We need the upper shell of a slide-in lamp for a gel tank. Origin: middle of the lit square, z from the bench.

It sits on a lower shell at z = 8.5: frame x = ±59, y = ±61, leading corners at +x tapered 3 mm over 8; switch box x = -101 to the frame, y = ±45. The lower shell's lip, 0.95 thick and 1.2 high, stands 1.05 mm inside that outline. Its screws, 2.2 x 6.5 mm, come up through 1.5 mm seats ending at z = 8.5, at (55, ±55.5) and (-55, ±57), and at z = 39, at (-92, ±35).

The frame passes under a ceiling at z = 26.5; the box stops against the tank's rim at x = -63.2, z 40 to 49. A blue panel and a diffuser, each 110 x 110 x 2 mm with 7 mm corners, cover 105 x 105 mm of light. On the box: a rocker switch, cut-out 19.2 x 13, at the front, z = 17.5; a DC inlet at x = -76, z = 17.6, side +y, plug body 12 mm. 3,000 yearly.

Two heights are needed: a frame that fits under the tank and a box tall enough to meet its rim. One ABS moulding gives both, the frame to z = 25.5 and the box to z = 48. A low neck joins them, stiffened by three ribs.

The frame's top holds a 1.5 mm ledge round the 105 mm opening. The blue panel lies on it, flush with the top in a seat with 0.3 mm of play, and the diffuser is cemented beneath. Panel and diffuser therefore share one ledge.

Screw bosses hang from the ceilings down to the lower shell's seats. A groove at the seam takes the lip with 0.1 mm of play.

Walls are 2 mm, so the switch's cut-out is 19.4 mm long to let its snaps open. The inlet's hole is 13 mm, which clears a 12 mm plug body. These two openings face sideways, and each needs a slide in the mould.

The model, in build123d:

```python
"""Lamp cover."""

import math
from build123d import *

WALL, DRAFT, RIB_DRAFT = 2, 1, 0.5
CORNER_R = WALL / 2  # in the corners between walls
SHEET = 2  # acrylic of panel and diffuser
PLAY = 0.3  # on each side of a cemented piece
LIT = 105  # side of the lit square
RIB = 1.5
SEAM_Z, DECK_T = 8.5, 2.5
LIP_T, LIP_H, LIP_PLAY = 0.95, 1.2, 0.1  # the base's lip stands inside the cover, so spills run past the seam
FRAME_X, FRAME_Y, FRAME_H, LAMP_R = 59, 61, 25.5, 3
NOSE_L, NOSE_W = 8, 3  # tapered corners lead it into the tunnel
BOX_FRONT, BOX_BACK, BOX_Y, BOX_H = -101, -62.5, 45, 48
PANEL, PANEL_R, CEILING_Z = 110, 7, 22
NECK_RIB_YS, NECK_RIB_Z = (-25, 0, 25), 18
PILOT_D = 1.7
SCREW_BOSS_D = 5.4
CORNER_SCREWS = [(x, side * y) for x, y in ((55, 55.5), (-55, 57)) for side in (1, -1)]
CASE_POSTS = [(CORNER_SCREWS, SEAM_Z, 7.6), ([(-92, 35), (-92, -35)], 39, 9)]  # the lower shell's posts: places, top, diameter
PCB_T = 1.6
TIMER_X = -76
TIMER_Z = 9.5
SWITCH_Z = 17.5
CUT_L = 19.2
CUT_W = 13
OPENING_L = CUT_L + 0.2  # for the snaps, in a wall over 1.5 thick
JACK_AXIS = 6.5
JACK_HOLE = 13
JACK_Z = TIMER_Z + PCB_T + JACK_AXIS
CUT = Mode.SUBTRACT


def pad(x0, x1, y0, y1, z, r=0):
    """A level rectangle with round corners."""
    with BuildSketch(Plane.XY.offset(z)) as sketch:
        with Locations(((x0 + x1) / 2, (y0 + y1) / 2)):
            RectangleRounded(x1 - x0, y1 - y0, r) if r else Rectangle(x1 - x0, y1 - y0)
    return sketch.sketch


def square(x, y, z, r=0):
    return pad(-x, x, -y, y, z, r)


def strip(x0, x1, y, width, z):
    return pad(x0, x1, y - width / 2, y + width / 2, z)


def discs(places, d, z):
    with BuildSketch(Plane.XY.offset(z)) as sketch:
        with Locations(*places):
            Circle(d / 2)
    return sketch.sketch


def drafted(outline, height, taper, r):
    """An extrusion that narrows upward; r rounds its far edges."""
    solid = extrude(outline, height, taper=taper, mode=Mode.PRIVATE)
    return solid.fillet(r, solid.faces().sort_by(Axis.Z)[-1].edges()) if r else solid


def extrude_up(outline, to, taper=DRAFT, mode=Mode.ADD, r=0):
    add(drafted(outline, to - outline.vertices()[0].Z, taper, r), mode=mode)


def extrude_down(outline, to, taper=DRAFT, mode=Mode.ADD, r=0):
    z = outline.vertices()[0].Z
    add(drafted(outline, z - to, taper, r).mirror(Plane.XY.offset(z)), mode=mode)


def round_corners(builder, *points):
    """Fillets the edge that runs through each point."""
    fillet([builder.edges().sort_by_distance(p)[0] for p in points], CORNER_R)


def frame_plan(inset, z, r=LAMP_R):
    """The flat part of the lamp."""
    side = [(-FRAME_X, FRAME_Y), (FRAME_X - NOSE_L, FRAME_Y), (FRAME_X, FRAME_Y - NOSE_W)]
    with BuildSketch(Plane.XY.offset(z)) as sketch:
        Polygon(*[(x, -y) for x, y in side], *side[::-1], align=None)
        fillet(sketch.vertices(), r)
        offset(amount=-inset)
    return sketch.sketch


def lamp_plan(inset, z):
    """Frame and switch box."""
    with BuildSketch(Plane.XY.offset(z)) as sketch:
        add([frame_plan(0, 0), pad(BOX_FRONT, 0, -BOX_Y, BOX_Y, 0, LAMP_R)])
        fillet([v for v in sketch.vertices() if math.dist((v.X, abs(v.Y)), (-FRAME_X, BOX_Y)) < 0.1], 5)
        offset(amount=-inset)
    return sketch.sketch


with BuildPart() as groove:
    extrude_up(lamp_plan(WALL - LIP_T - LIP_PLAY, SEAM_Z), SEAM_Z + LIP_H + LIP_PLAY)
    extrude_down(lamp_plan(WALL + LIP_PLAY, SEAM_Z + LIP_H + LIP_PLAY), SEAM_Z, mode=CUT)
with BuildPart() as cover:
    extrude_up(frame_plan(0, SEAM_Z), FRAME_H, r=0.8)
    extrude_up(pad(BOX_FRONT, BOX_BACK, -BOX_Y, BOX_Y, SEAM_Z, LAMP_R), BOX_H, r=1)
    extrude_up(strip(BOX_BACK - 1, 1 - FRAME_X, 0, 2 * (BOX_Y - LAMP_R - CORNER_R), SEAM_Z), SEAM_Z + DECK_T)
    round_corners(cover, (BOX_BACK, 0, SEAM_Z + DECK_T), (-FRAME_X, 0, SEAM_Z + DECK_T))
    extrude_up(lamp_plan(0, SEAM_Z), SEAM_Z + DECK_T)
    for y in NECK_RIB_YS:
        extrude_up(strip(BOX_BACK - 1, 1 - FRAME_X, y, RIB, SEAM_Z), NECK_RIB_Z)
    extrude_up(pad(BOX_FRONT + WALL, BOX_BACK - WALL, WALL - BOX_Y, BOX_Y - WALL, SEAM_Z, 1.5), BOX_H - WALL, mode=CUT, r=0.5)
    extrude_up(frame_plan(WALL, SEAM_Z, LAMP_R + 0.5), CEILING_Z, mode=CUT, r=CORNER_R)
    extrude_down(square(PANEL / 2 + PLAY, PANEL / 2 + PLAY, FRAME_H, PANEL_R), FRAME_H - SHEET, mode=CUT)
    extrude_down(square(LIT / 2, LIT / 2, FRAME_H - SHEET, 3), CEILING_Z, mode=CUT)
    for (places, end, _), root in zip(CASE_POSTS, (CEILING_Z, BOX_H - WALL)):
        extrude_down(discs(places, SCREW_BOSS_D, root), end, RIB_DRAFT)
        extrude_up(discs(places, PILOT_D, end), root, RIB_DRAFT, CUT)
    add(groove.part, mode=CUT)
    with Locations((BOX_FRONT, 0, SWITCH_Z)):
        Box(4 * WALL, OPENING_L, CUT_W, mode=CUT)
    with Locations(Location((TIMER_X, BOX_Y, JACK_Z), (-90, 0, 0))):
        Hole(JACK_HOLE / 2, 2 * WALL)

result = cover.part
```
